This is the frame of a hand-fitted grip that clamps wire rope while a hoist pulls on it. Datum: the cam's pivot axis, rope along x, z = 0 lying 8 mm behind the cam's back face.

- Carry a cam lever, 19 mm thick, with a 27 mm bore chamfered 5 mm at the back. A washer clamped on the pivot's end by a 12 mm rivet through the axis leaves it 0.3 mm of end play.
- Back up a rope of 7 to 19 mm, the largest centred near y 35.5, z 15.5. The cam presses it toward +y with 107 kN at x 22. Together with the handle's pull this puts about 1,040 N m on the pivot at the cam's back face.
- Let the rope leave at the −x end up to 18 degrees toward +y.
- Guide a draw handle through x 100, y −12, z 0, at 22 degrees to x. Its shank is 26 by 15 mm, its leading end 28 by 16 mm; it pushes sideways with 30 kN.
- Stop a latch plate, lying at z 30.4 to 33.4, at x 14.5, y 49.
- Outdoor use; 6,000 a year.

The cam hangs off one side, so the pivot has to stand bending. I make it a trunnion in one piece with the frame: 26.75 mm across with a 12 mm hole, modulus 1,800 mm³, so 1,040 N m gives 580 MPa before the notch. The root radius is 5 mm, all that the cam's chamfer clears.

At 6,000 a year a drop forging in 42CrMo4 pays for its dies. It is hardened and tempered to 36 to 38 HRC, no harder, and zinc plated: above about 39 HRC, hydrogen from the plating bath can crack a loaded frame without warning. Yield is then near 1,000 MPa; the trunnion's root radius raises its 580 MPa about 1.4 times, to 810 MPa, which holds. The clamp force lies 15.5 mm in front of the middle of the 14 mm plate and bends the leg, so a rib behind makes the leg 24 mm deep.

The groove has a 10 mm radius to seat the 19 mm rope. It leans 35 degrees so that it opens to the front as well as to the cam, and it ends in a bell mouth. The handle's slot is 41 by 17 mm: the 16 mm end passes, and the shank has 15 mm to swing. Its outer mouth is rounded 4 mm where the shank bears. Groove, slot, trunnion and the 9.5 mm latch peg are milled.

The part in FreeCAD (millimetres):

```python
"""Body."""

import math

import FreeCAD as App
import Part
from FreeCAD import Vector

DRAFT, STOCK = 7, 1
EDGE_R, ROOT_R = 3, 3
SEAM_W, SEAM_PROUD = 0.8, 0.3  # what trimming leaves of the flash
HEAD_CHAMFER = 0.8
MAIN_TAIL = 12
PLAY = 0.25
END_PLAY = 0.3
LEAD_IN = 0.3
HUB_BORE, TRUNNION_ROOT_R, TRUNNION_BLANK_R = 27, 5, 20
PLATE_T, BODY_BOSS_R, BODY_BOSS_AT = 14, 21.5, (1, -0.5)
CROWN_Y, CROWN_X, WINDOW_Y = 56, 54, 19
BODY_SEAT, LEG_LEAN = 8, 28
RIB_CORNERS, RIB_CORNER_R = ((-11, -12), (9, -12), (47, 51), (-11, 51)), 11  # behind the leg
RIB_TOP, RIB_KNEE, RIB_LOW = 17, 28, 14
BACK_STEPS = (10, PLATE_T / 2), (35, 12), (60, 12), (80, 15.5)  # x and depth: the back swells under arch and guide loop
JAW_TOP, JAW_FRONT, JAW_END = 27, 37, 53
GROOVE_R, GROOVE_Y, GROOVE_Z, GROOVE_LEAN = 10, 35.5, 15.5, 35  # seats a 19 mm (3/4 in) rope; it opens toward the cam and the front
BELL_X, BELL_R, BELL_SWEEP = -10, 30, 45  # bell mouth: the loaded rope leaves 15 to 18 degrees off the groove
GUIDE_ANGLE, GUIDE_FRONT, GUIDE_ROOT_R = 27, 14.5, 7
GUIDE_IN, GUIDE_OUT, GUIDE_FROM, GUIDE_TO = 59.5, 83.5, 30, 89
SLOT_L, SLOT_W, SLOT_MID, SLOT_Z = 41, 17, 56, -0.5
SLOT_ANGLE, MOUTH_R, MOUTH_OUT = 22, 4, 2.3  # the pulled shank bears on the rounded outer mouth, at the far end
PEG_X, PEG_Y, PEG_D, PEG_H = 14.5, 49, 9.5, 7.5  # the latch's stop, milled from the forging
PEG_SEAT, PEG_SEAT_R, PEG_ROOT_R = 28, 7.5, 1
CAM_T = 19
TRUNNION_TOP = BODY_SEAT + CAM_T + END_PLAY
UP = Vector(0, 0, 1)


def polar(radius, angle):
    return Vector(radius * math.cos(math.radians(angle)), radius * math.sin(math.radians(angle)), 0)


def guide(across, along):
    """A point of the guide loop, measured from the cam's pivot axis."""
    return polar(across, GUIDE_ANGLE) + polar(along, GUIDE_ANGLE - 90)


TRUNNION_R = (HUB_BORE - PLAY) / 2
GROOVE = App.Placement(
    Vector(BELL_X, GROOVE_Y, GROOVE_Z), App.Rotation(Vector(1, 0, 0), GROOVE_LEAN)
)  # z points out of the groove
MOUTH = App.Placement(
    guide(GUIDE_OUT, SLOT_MID) + polar(MOUTH_OUT, SLOT_ANGLE) + Vector(0, 0, SLOT_Z),
    App.Rotation(polar(1, SLOT_ANGLE + 90), UP, polar(1, SLOT_ANGLE), "ZXY"),
)


def ends(edge):
    return [edge.valueAt(t) for t in edge.ParameterRange]


def fillet_polyline(points, radii):
    """Draws lines from point to point, each inner corner rounded by its own radius."""
    points = [Vector(*p) for p in points]
    edges, at = [], points[0]
    for before, corner, after, radius in zip(points, points[1:], points[2:], radii):
        back, on = (before - corner).normalize(), (after - corner).normalize()
        half_angle = back.getAngle(on) / 2
        reach = radius / math.tan(half_angle)
        start, end = corner + back * reach, corner + on * reach
        middle = corner + (back + on).normalize() * (radius / math.sin(half_angle) - radius)
        edges += [Part.makeLine(at, start), Part.Arc(start, middle, end).toShape()]
        at = end
    return [*edges, Part.makeLine(at, points[-1])]


def rounded_polygon(corners, radius):
    """A closed outline; the corners run clockwise."""
    corners = [Vector(*c) for c in corners]
    middle = (corners[0] + corners[-1]) * 0.5
    first, *others, last = fillet_polyline([middle, *corners, middle], [radius] * len(corners))
    return [Part.makeLine(ends(last)[0], ends(first)[1]), *others]


def rounded_rect(length, width, radius):
    x, y = length / 2, width / 2
    return rounded_polygon(((-x, -y), (-x, y), (x, y), (x, -y)), radius)


def offset(outline, distance, height=0):
    """Moves a smooth clockwise outline outward, and up."""
    moved = []
    for edge in outline:
        first, last = edge.ParameterRange
        start, middle, end = (
            edge.valueAt(t) + UP.cross(edge.tangentAt(t)) * distance + UP * height
            for t in (first, (first + last) / 2, last)
        )
        if isinstance(edge.Curve, Part.Circle):
            moved.append(Part.Arc(start, middle, end).toShape())
        else:
            moved.append(Part.makeLine(start, end))
    return moved


def drafted(outline, height, edge_r=0):
    """What one die forms: an outline on the parting, raised with draft, its top edge rounded."""
    top = offset(outline, -height * math.tan(math.radians(DRAFT)), height)
    faces = [Part.Face(Part.Wire(outline)), Part.Face(Part.Wire(top))]
    for low, high in zip(outline, top):
        start, end = ends(low)
        slope = Part.makeLine(start, ends(high)[0])
        if isinstance(low.Curve, Part.Circle):
            angle = math.degrees(low.LastParameter - low.FirstParameter)
            faces.append(slope.revolve(low.Curve.Center, low.Curve.Axis, angle))
        else:
            faces.append(slope.extrude(end - start))
    shell = Part.makeShell(faces)
    shell.sewShape()
    half = Part.makeSolid(shell)
    if edge_r:
        half = half.makeFillet(edge_r, [e for e in half.Edges if e.BoundBox.ZMin > height / 2])
    return half


def fill_below(line, sweep):
    """Closes a line down to the parting and extrudes the profile."""
    start, end = ends(line[0])[0], ends(line[-1])[1]
    rest = Part.makePolygon([end, Vector(end.x, end.y, 0), Vector(start.x, start.y, 0), start])
    return Part.Face(Part.Wire([*line, *rest.Edges])).extrude(sweep)


def join(part, feature, root_r):
    """Adds a feature and rounds the inside corners that it makes above the parting."""
    old = Part.makeCompound([*part.Edges, *feature.Edges])

    def is_root(edge):
        middle = edge.valueAt(sum(edge.ParameterRange) / 2)
        return middle.z > 0.01 and old.distToShape(Part.Vertex(middle))[0] > 1e-3

    joined = part.fuse(feature)
    return joined.makeFillet(root_r, [e for e in joined.Edges if is_root(e)])


def crown_edges(half):
    """Where the drafted walls meet the top."""
    walls, top = [], []
    for face in half.Faces:
        (walls if min(v.Z for v in face.Vertexes) < 0.1 else top).extend(face.Edges)
    return [e for e in top if any(e.isSame(w) for w in walls)]


def body_rib():
    """Backs the leg between trunnion and jaw, which the clamp force bends"""
    outline = rounded_polygon(RIB_CORNERS[::-1], RIB_CORNER_R)
    # flat under the rivet, then falling toward the jaw
    line = fillet_polyline(
        ((-CROWN_X, -CROWN_Y, RIB_TOP), (-CROWN_X, RIB_KNEE, RIB_TOP), (-CROWN_X, CROWN_Y, RIB_LOW)), [30]
    )
    side = fill_below(line, Vector(2 * CROWN_X, 0, 0))
    rib = drafted(outline, RIB_TOP + STOCK).common(side)
    return rib.makeFillet(2, crown_edges(rib))


def body_outline():
    def at_lintel(point, angle):
        return point.x + (WINDOW_Y - point.y) / math.tan(math.radians(angle)), WINDOW_Y

    center = Vector(*BODY_BOSS_AT)
    heel, foot = (center + polar(BODY_BOSS_R, angle) for angle in (180, -LEG_LEAN))
    window = at_lintel(guide(GUIDE_IN, 0), GUIDE_ANGLE - 90)
    gusset = at_lintel(foot, 90 - LEG_LEAN)
    corners, radii = zip(
        ((heel.x, CROWN_Y), 13),
        ((PEG_X - 12, CROWN_Y), 12), ((PEG_X - 1, CROWN_Y + 7), 12),  # swelling behind the peg and the bite
        ((CROWN_X, CROWN_Y + 1), 30), (guide(GUIDE_OUT, GUIDE_FROM + 6), 60),  # arch
        (guide(GUIDE_OUT, GUIDE_TO), 11), (guide(GUIDE_IN, GUIDE_TO), 10),  # end of the guide loop
        (window, 20), (gusset, 15))  # inside of the arch
    bottom = center + polar(BODY_BOSS_R, 270 - LEG_LEAN / 2)
    return [*fillet_polyline((heel, *corners, foot), radii), Part.Arc(foot, bottom, heel).toShape()]


def body_half(front):
    # plate, guide loop and jaw, all wider than the outline
    if front:
        loop = (
            drafted(rounded_rect(60, 80, 8), GUIDE_FRONT, 5)
            .rotated(Vector(0, 0, 0), UP, GUIDE_ANGLE)
            .translated(guide(GUIDE_IN + 15, GUIDE_FROM + 40))
        )
        jaw = drafted(rounded_rect(100, 50, 8), JAW_TOP, 4).translated(Vector(JAW_END - 50, JAW_FRONT + 25, 0))
        levels = Part.makeBox(400, 400, PLATE_T, Vector(-200, -200, -PLATE_T / 2))
        levels = join(levels, loop, GUIDE_ROOT_R)
        levels = join(levels, jaw, 2 * ROOT_R)
    else:
        steps = ((-200, PLATE_T / 2), *BACK_STEPS, (200, BACK_STEPS[-1][1]))
        line = fillet_polyline([(x, -200, depth) for x, depth in steps], [30] * len(BACK_STEPS))
        levels = fill_below(line, Vector(0, 400, 0))

    half = drafted(body_outline(), PEG_SEAT).common(levels)
    half = half.makeFillet(EDGE_R, crown_edges(half))
    if front:  # stock for the trunnion, and the peg's seat
        height = TRUNNION_TOP + STOCK
        blank = Part.makeCone(
            TRUNNION_BLANK_R,
            TRUNNION_BLANK_R - height * math.tan(math.radians(DRAFT)),
            height,
            Vector(*BODY_BOSS_AT),
        )
        half = join(half, blank, ROOT_R)
        seat = Part.makeCone(PEG_SEAT_R + 1.5, PEG_SEAT_R, 3, Vector(PEG_X, PEG_Y, PEG_SEAT - 3))
        half = half.fuse(seat)
    else:
        half = join(half, body_rib(), ROOT_R)

    # one die's half of the parting line
    return half.fuse(drafted(offset(body_outline(), SEAM_PROUD), SEAM_W / 2))


def slot_face(length, width):
    end, r = length / 2, width / 2
    x = end - r
    return Part.Face(Part.Wire([
        Part.makeLine(Vector(-x, -r, 0), Vector(x, -r, 0)),
        Part.Arc(Vector(x, -r, 0), Vector(end, 0, 0), Vector(x, r, 0)).toShape(),
        Part.makeLine(Vector(x, r, 0), Vector(-x, r, 0)),
        Part.Arc(Vector(-x, r, 0), Vector(-end, 0, 0), Vector(-x, -r, 0)).toShape(),
    ]))


def rope_groove():
    """A U, round below, that runs straight through the jaw and turns outward at its rear end."""
    profile = (
        slot_face(4 * GROOVE_R, 2 * GROOVE_R)
        .rotated(Vector(0, 0, 0), Vector(0, 1, 0), -90)
        .translated(Vector(0, 0, GROOVE_R))
    )
    straight = profile.extrude(Vector(GUIDE_OUT - BELL_X, 0, 0))
    bell = profile.revolve(Vector(0, BELL_R, 0), UP, -BELL_SWEEP)
    groove = straight.fuse(bell)
    groove.Placement = GROOVE
    return groove


def handle_slot():
    slot = slot_face(SLOT_L, SLOT_W).extrude(Vector(0, 0, GUIDE_IN - GUIDE_OUT - 2 * MOUTH_R))
    slot = slot.fuse(Part.makeBox(2 * SLOT_L, 2 * SLOT_W, MOUTH_R, Vector(-SLOT_L, -SLOT_W, 0)))
    rim = App.BoundBox(-SLOT_L / 2 - 1, -SLOT_W / 2 - 1, -0.1, SLOT_L / 2 + 1, SLOT_W / 2 + 1, 0.1)
    slot = slot.makeFillet(MOUTH_R, [e for e in slot.Edges if rim.isInside(e.BoundBox)])
    slot.Placement = MOUTH
    return slot


def root_circle(part, x, y, z, radius):
    """Selects the circle where a round post stands on its seat."""
    reach = radius + 0.2
    box = App.BoundBox(x - reach, y - reach, z - 0.1, x + reach, y + reach, z + 0.1)
    return [e for e in part.Edges if box.isInside(e.BoundBox)]


body = body_half(front=True).fuse(body_half(front=False).mirror(Vector(0, 0, 0), UP))

peg = Part.makeCylinder(PEG_D / 2, PEG_H - HEAD_CHAMFER, Vector(PEG_X, PEG_Y, PEG_SEAT)).fuse(
    Part.makeCone(
        PEG_D / 2,
        PEG_D / 2 - HEAD_CHAMFER,
        HEAD_CHAMFER,
        Vector(PEG_X, PEG_Y, PEG_SEAT + PEG_H - HEAD_CHAMFER),
    )
)
body = body.fuse(peg)
body = body.makeFillet(PEG_ROOT_R, root_circle(body, PEG_X, PEG_Y, PEG_SEAT, PEG_D / 2))

seat = Vector(0, 0, BODY_SEAT)
body = body.cut(Part.makeCylinder(BODY_BOSS_R, 2 * CAM_T, seat))
body = body.fuse(Part.makeCylinder(TRUNNION_R, TRUNNION_TOP - BODY_SEAT, seat))
body = body.makeFillet(TRUNNION_ROOT_R, root_circle(body, 0, 0, BODY_SEAT, TRUNNION_R))

trunnion_end = Vector(0, 0, TRUNNION_TOP)
lead_r = MAIN_TAIL / 2 + LEAD_IN
body = body.cut(Part.makeCylinder(MAIN_TAIL / 2, 100, trunnion_end, -UP))
body = body.cut(Part.makeCone(lead_r, 0, lead_r, trunnion_end, -UP))

result = body.cut(rope_groove()).cut(handle_slot())
Part.show(result)
```
